Operators switch on and check a slope mower at the rear wall of its electrical box, which also has to come off for service. From the middle of the wall's lower edge, six M5 threads lie at 0 and 255 mm to each side, 10 and 174 mm up; the box is 588 mm wide, is sealed by 20 mm foam tape along these rows and both ends, and its lid overlaps everything above 164 mm. The wall carries two rocker switches (22 × 28.5 mm), a voltmeter (45.5 × 26.5 mm), two breakers (12.2 mm), and an indicator and two push buttons (22.3 mm), and needs at least 1,400 mm² of vents that shed rain. We build 400 a year.

The wall needs many standard holes and some formed vents, and a turret press makes both in one clamping, with no tool of its own to pay off at 400 a year. DC01 sheet, 1.5 mm thick, is soft enough to form the louvres. The blank is 588 × 193 mm and stays flat, so the foam seals evenly.

The controls stand in two rows, 77 and 130 mm up, between the upper and lower tapes. Rockers, indicator and voltmeter are above; breakers and buttons below them, on the same four centre lines.

Five louvres, 100 mm long and 17 mm apart, fill the left end. Their hoods stand 5 mm out and open downward, so rain runs past. Together they leave about 1,600 mm². They are formed last, as a raised hood would catch under the turret during later punching.

The six screw holes are 6 mm for M5, which takes up the welded box's error.

CAD program (CadQuery, mm):

```python
"""Rear panel. The hoods of the louvres stand outward and open downward."""

import cadquery as cq

CLEAR = {3: 3.4, 4: 4.5, 5: 5.5, 6: 6.6, 8: 9, 10: 11, 12: 13}  # clearance holes, ISO 273
BODY_X = 294
BOX_T = 1.5
BOX_Z = 250
BOX_LIP = 22
PANEL_TOP_Z = 421
BOX_SCREWS_X = (-255, 0, 255)
PANEL_SCREWS_Z = (238, 402)
PANEL_HOLE = 22.3
MAIN_SWITCH_AT, INDICATOR_AT, ROCKER_AT, METER_AT = [(x, 358) for x in (60, -20, -105, -195)]
SERVICE_BREAKER_AT, BREAKER_AT, *BUTTONS_AT = [(x, 305) for x, _ in (MAIN_SWITCH_AT, INDICATOR_AT, ROCKER_AT, METER_AT)]
ROCKER_CUT = (22, 28.5)
METER_CUT = (45.5, 26.5)
BREAKER_HOLE = 12.2
LOUVRE_AT, LOUVRE, LOUVRE_ROWS, LOUVRE_PITCH = (170, 343), (100, 12, 5), 5, 17

PANEL_LOW_Z = BOX_Z - BOX_LIP
PANEL_SCREWS = [(x, z) for z in PANEL_SCREWS_Z for x in BOX_SCREWS_X]
PANEL_ROUNDS = [(CLEAR[5] + 0.5, PANEL_SCREWS), (BREAKER_HOLE, [BREAKER_AT, SERVICE_BREAKER_AT]), (PANEL_HOLE, [INDICATOR_AT, *BUTTONS_AT])]
PANEL_CUTS = [(ROCKER_CUT, [MAIN_SWITCH_AT, ROCKER_AT]), (METER_CUT, [METER_AT])]
LOUVRES = [(LOUVRE_AT[0], LOUVRE_AT[1] + (row - (LOUVRE_ROWS - 1) / 2) * LOUVRE_PITCH) for row in range(LOUVRE_ROWS)]


def from_behind(places):
    """Places (x, z) on the panel's flat, which is seen from behind, with its origin on the middle of its lower edge."""
    return [(-x, z - PANEL_LOW_Z) for x, z in places]


length, width, height = LOUVRE
hood_ends = (
    cq.Workplane("XZ")
    .polyline([(-length / 2, 0), (length / 2, 0), (length / 2 - height, height), (height - length / 2, height)])
    .close()
    .extrude(width, both=True)
)
hood = (
    cq.Workplane("YZ")
    .polyline([(-width / 2, 0), (width / 2, 0), (-width / 2, height)])
    .close()
    .extrude(length / 2, both=True)
    .intersect(hood_ends)
)

panel = cq.Workplane("XY").box(2 * BODY_X, PANEL_TOP_Z - PANEL_LOW_Z, BOX_T, centered=(True, False, False))
for d, places in PANEL_ROUNDS:
    panel = panel.pushPoints(from_behind(places)).circle(d / 2).cutBlind(BOX_T)
for cut, places in PANEL_CUTS:
    panel = panel.pushPoints(from_behind(places)).rect(*cut).cutBlind(BOX_T)
for x, y in from_behind(LOUVRES):
    panel = panel.union(hood.translate((x, y, BOX_T))).cut(hood.translate((x, y, 0)))

result = panel
```
